- Pinches a lamp arm's joints, so that friction holds them. The same bolt serves three joints and the head's tilt: 80,000 a year.
- Thread M5. Datum: the outer face of the first joint plate, which is 1.5 mm thick and has a 5.4 mm square hole.
- On that face lies a plastic cover, 4.5 mm high, with a hole of about 8.2 mm. It must be kept on but not crushed. Its recess is 12 mm across.
- Beyond the plate the bolt passes bores of 5.2 mm or more.
- Two joints: a lock nut, 6.2 mm high, seats at 25 mm.
- One joint: a lever with a 7 mm threaded insert seats at 26 mm.
- Tilt: a knob seats at 22.8 mm, and its blind hole is 10.5 mm deep.
- Tension 530 N. It is tightened from the nut's end only, and its head is in sight.

With only the far end turned, the bolt has to hold itself. A 5.1 mm square neck reaches 1.4 mm into the plate's square hole; it is 7.2 mm across corners and can't spin.

The force must bypass the plastic. An 8 mm collar, 4.5 mm long, is formed under the head and bears on the plate through the cover's hole. The 9.5 mm head overlaps that hole slightly and keeps the cover on. It is a low dome 3 mm high, with no drive to collect dirt.

One length has to suit all four places. From the plate it reaches 32.5 mm: 1.3 mm past the lock nut, 6.5 mm into the lever's insert, and 9.7 mm into the knob, short of its bottom. The last 12 mm are threaded, which starts the thread before the nearest seat.

530 N on an M5 is only 37 MPa, so soft C10C wire is enough. It is cold-headed, thread-rolled and nickel-plated.

The model, in FreeCAD:

```python
"""Clamp bolt, its shank along -Z. z = 0 is the underside of the head, 4.5 mm outside the plate's outer face."""

import math

import FreeCAD as App
import Part
from FreeCAD import Vector

COVER_RIM = 4.5
BOLT_D = 5
BOLT_L = 37
BOLT_HEAD = 9.5
BOLT_K = 3
BOLT_RIM = 0.6
BOLT_NECK = 5.9
BOLT_SQUARE = 5.1
BOLT_COLLAR = 8  # carries the bolt's force past the cover

# the dome's centre lies on the bolt's axis
dome_height = BOLT_K - BOLT_RIM
dome_radius = ((BOLT_HEAD / 2) ** 2 + dome_height**2) / (2 * dome_height)
half_angle = math.asin(BOLT_HEAD / 2 / dome_radius) / 2
dome_mid = Vector(
    dome_radius * math.sin(half_angle),
    0,
    BOLT_K - dome_radius * (1 - math.cos(half_angle)),
)

dome = Part.Arc(Vector(0, 0, BOLT_K), dome_mid, Vector(BOLT_HEAD / 2, 0, BOLT_RIM))
outline = Part.makePolygon([
    Vector(BOLT_HEAD / 2, 0, BOLT_RIM),
    Vector(BOLT_HEAD / 2, 0, 0),
    Vector(BOLT_D / 2, 0, 0),
    Vector(BOLT_D / 2, 0, 0.5 - BOLT_L),
    Vector(BOLT_D / 2 - 0.5, 0, -BOLT_L),
    Vector(0, 0, -BOLT_L),
    Vector(0, 0, BOLT_K),
])
profile = Part.Face(Part.Wire([dome.toShape()] + outline.Edges))
bolt = profile.revolve(Vector(0, 0, 0), Vector(0, 0, 1), 360)

collar = Part.makeCylinder(BOLT_COLLAR / 2, COVER_RIM, Vector(0, 0, -COVER_RIM))
neck = Part.makeBox(
    BOLT_SQUARE,
    BOLT_SQUARE,
    BOLT_NECK,
    Vector(-BOLT_SQUARE / 2, -BOLT_SQUARE / 2, -BOLT_NECK),
)

result = bolt.fuse(collar).fuse(neck).removeSplitter()
Part.show(result)
```
